Dust must not enter a servo's greased gear room at the joint between the body and the cover, which is lowered over it. The seal lies in a groove round the body, 0.9 mm high, whose floor follows arcs of 8.25, 6.7 and 8.25 mm radius about centres at y = 10.25, -0.75 and -9.75 mm; straight tangents join the last two, and hollow arcs of 3.3 mm radius join the first two. The cover's wall runs parallel to that floor, 0.7 mm outside it, the joint is opened now and then for new gears, and 1,500 servos are built yearly.

An ordinary O-ring would fit a round or oval groove. Here the outline has two hollows, and a stretched ring would pull straight across them and stand off the floor. So the seal is moulded to the groove's own outline and lies in it unstretched.

The section is a round cord of 0.8 mm. Between floor and wall it has 0.7, so it is squeezed by an eighth. That is light, but the cover has to slide over it by hand.

Rubber doesn't compress, it only moves aside. The cord's section is 0.50 mm² and the groove's 0.63, so it fills 80% and has room to spread upward and downward.

Nitrile stands the gear grease. Compression moulding, parted on the cord's middle plane, suits a thin closed loop like this.

The part in CadQuery (millimetres):

```python
"""Cover seal. It lies unstretched on the floor of the body's groove, and keeps the waists by its own shape."""

import math
import cadquery as cq

LENGTH = 40.5
WIDTH = 20
OUTPUT_Y = LENGTH / 2 - WIDTH / 2
THIRD_CENTRES = 9
OUTPUT_CENTRES = 11
CENTRE_Y = OUTPUT_Y - OUTPUT_CENTRES
SECOND_Y = CENTRE_Y - THIRD_CENTRES
ROOM_END_R, ROOM_CENTRE_R, ROOM_WAIST_R = 8.95, 7.4, 2.6
SEAL_CORD = 0.8
GLAND_DEPTH = 0.7


def polar(r, degrees):
    return (r * math.cos(math.radians(degrees)), r * math.sin(math.radians(degrees)))


def room_outline(inset=0):
    """The gear room's outline, moved inward by inset: round about three centres, waisted between the first two."""
    end, centre, waist = ROOM_END_R - inset, ROOM_CENTRE_R - inset, ROOM_WAIST_R + inset
    flare = math.degrees(math.asin((end - centre) / (CENTRE_Y - SECOND_Y)))
    span, a, b = OUTPUT_Y - CENTRE_Y, centre + waist, end + waist
    along = (a * a - b * b + span * span) / (2 * span)
    hub = cq.Vector(math.sqrt(a * a - along * along), CENTRE_Y + along)
    second, middle, first = cq.Vector(0, SECOND_Y), cq.Vector(0, CENTRE_Y), cq.Vector(0, OUTPUT_Y)
    p, q = second + cq.Vector(polar(end, flare)), middle + cq.Vector(polar(centre, flare))
    r, s = middle + (hub - middle) * (centre / a), first + (hub - first) * (end / b)
    return (
        cq.Workplane("XY")
        .moveTo(-p.x, p.y)
        .threePointArc((0, SECOND_Y - end), (p.x, p.y))
        .lineTo(q.x, q.y)
        .tangentArcPoint((r.x, r.y), relative=False)
        .tangentArcPoint((s.x, s.y), relative=False)
        .threePointArc((0, OUTPUT_Y + end), (-s.x, s.y))
        .tangentArcPoint((-r.x, r.y), relative=False)
        .tangentArcPoint((-q.x, q.y), relative=False)
        .close()
    )


path = room_outline(GLAND_DEPTH - SEAL_CORD / 2).val()
d = SEAL_CORD

cord = (
    cq.Workplane(cq.Plane(origin=path.startPoint(), xDir=(0, 0, 1), normal=path.tangentAt(0)))
    .circle(d / 2)
    .sweep(path, transition="transformed")
)

result = cord
```
